Design the socket contact that grips one 2 × 6 mm blade of a C19 plug and passes 16 A continuously to a 2.4 mm round copper rail, soldered to it; 160,000 are needed a year. Take as datum the blade's axis where it meets the chamber's rear plane: the chamber is 5.1 mm wide and 7.2 mm long, the outlet's face is 22 mm in front, and the lowest 7.6 mm is a longer pocket, from 6.4 mm on one side to 5.4 mm on the other along the blade's width. The rail runs parallel to the blade's width, 3.5 mm to the left (seen from the face, with the pocket's 6.4 mm end down) and 10 mm behind the datum, and is threaded in lengthwise; the contact reaches it through a rear opening 4.1 × 8.3 mm, centred 3.5 mm to that side and 2 mm towards the pocket's 6.4 mm end. Three such contacts together must hold a plug with 15 to 60 N, indoors at 45 °C.

Each contact's share is 5 to 20 N of friction. I stamp it from hard phosphor bronze, 0.61 mm thick and tinned, which springs, conducts and solders.

Two leaves, 6.5 mm wide, stand 1.0 mm apart at the throat, so the blade bends each by 0.5 mm. I estimate 18 N a leaf; at a friction of 0.17 to 0.45 that gives 6 to 16 N, still to be tested. The lips flare by 30° to lead the blade in.

A web 7.5 mm high joins the leaves at one edge and fits the pocket, whose roof stops it. Its bends have a radius of 1.22 mm, twice the strip, so the hard bronze doesn't crack.

One leaf runs on as a tail 8 mm wide: 4.9 mm², or 3.3 A/mm². It ends in a curl of 270° with a 2.6 mm bore, which holds the rail by itself while the solder conducts.

The part in FreeCAD (millimetres):

```python
"""C19 contact."""

import FreeCAD as App
import Part
from FreeCAD import Vector
from math import atan2, cos, radians, sin, sqrt

STRIP, STRIP_R = 0.61, 1.22  # phosphor bronze, hard
X, LEAF, FOLD, TAIL, REACH, CURL = 1.9, 6.5, 7.5, 8, 6, -1  # leaf and tail are widths; a leaf presses on the blade with an estimated 18 N
THROAT = 1  # between the leaves: a blade bends each by 0.5
KINK, THROAT_Z, LIP, FLARE = 1, 15, 1.4, 30  # a leaf turns in 1 above the web; the lips end 5.6 behind the face
EYE = 2.6
RAIL_Z = -10


def leaf_side(offset):
    """Corners of a leaf's section, up one side of its middle line."""
    throat = (0.07 - (THROAT + STRIP) / 2, THROAT_Z)  # the bend's radius takes 0.07 off this corner
    lip = (throat[0] - LIP * sin(radians(FLARE)), throat[1] + LIP * cos(radians(FLARE)))
    line = [(-X, 0), (-X, FOLD + KINK), throat, lip]
    lean = atan2(throat[0] + X, THROAT_Z - FOLD - KINK)
    angles = [0, 0, lean, -radians(FLARE), -radians(FLARE)]  # from upright, before and after each corner
    points = []
    for (x, z), a, b in zip(line, angles, angles[1:]):
        miter = offset / cos((b - a) / 2)
        points.append((x + miter * cos((a + b) / 2), z - miter * sin((a + b) / 2)))
    return points


def web_block(width, depth, radius):
    """Block as high as the web, its two upright edges at the back rounded."""
    block = Part.makeBox(width, depth, FOLD, Vector(-width / 2, 0, 0))
    edges = [
        e for e in block.Edges
        if abs(e.CenterOfMass.z - FOLD / 2) < 1e-6 and e.CenterOfMass.y > depth / 2
    ]
    return block.makeFillet(radius, edges)


# leaves
inner, outer = leaf_side(STRIP / 2), leaf_side(-STRIP / 2)
corners = [Vector(x, -LEAF / 2, z) for x, z in inner + outer[::-1]]
leaf = Part.Face(Part.makePolygon(corners + corners[:1])).extrude(Vector(0, LEAF, 0))
for (x, z), radius in [
    (inner[1], STRIP_R),
    (outer[1], STRIP_R + STRIP),
    (inner[2], STRIP_R + STRIP),
    (outer[2], STRIP_R),
]:
    corner = Vector(x, 0, z)
    edge = min(leaf.Edges, key=lambda e: e.CenterOfMass.distanceToPoint(corner))
    leaf = leaf.makeFillet(radius, [edge])

# web, folded round from one leaf to the other
web_y = LEAF / 2 + STRIP_R
web = web_block(2 * X + STRIP, web_y + STRIP, STRIP_R + STRIP).cut(
    web_block(2 * X - STRIP, web_y, STRIP_R)
)

# tail, down to the eye that curls round the rail
eye_x = -X + CURL * (EYE + STRIP) / 2
r, R = EYE / 2, EYE / 2 + STRIP
top_in = Vector(eye_x - CURL * r, -REACH, FOLD)
top_out = Vector(eye_x - CURL * R, -REACH, FOLD)
eye_out = Vector(eye_x - CURL * R, -REACH, RAIL_Z)
mid_out = Vector(eye_x + CURL * R / sqrt(2), -REACH, RAIL_Z - R / sqrt(2))
end_out = Vector(eye_x, -REACH, RAIL_Z + R)
end_in = Vector(eye_x, -REACH, RAIL_Z + r)
mid_in = Vector(eye_x + CURL * r / sqrt(2), -REACH, RAIL_Z - r / sqrt(2))
eye_in = Vector(eye_x - CURL * r, -REACH, RAIL_Z)
section = Part.Wire([
    Part.makeLine(top_in, top_out),
    Part.makeLine(top_out, eye_out),
    Part.Arc(eye_out, mid_out, end_out).toShape(),
    Part.makeLine(end_out, end_in),
    Part.Arc(end_in, mid_in, eye_in).toShape(),
    Part.makeLine(eye_in, top_in),
])
tail = Part.Face(section).extrude(Vector(0, TAIL, 0))

result = leaf.multiFuse([leaf.mirror(Vector(0, 0, 0), Vector(1, 0, 0)), web, tail]).removeSplitter()
Part.show(result)
```
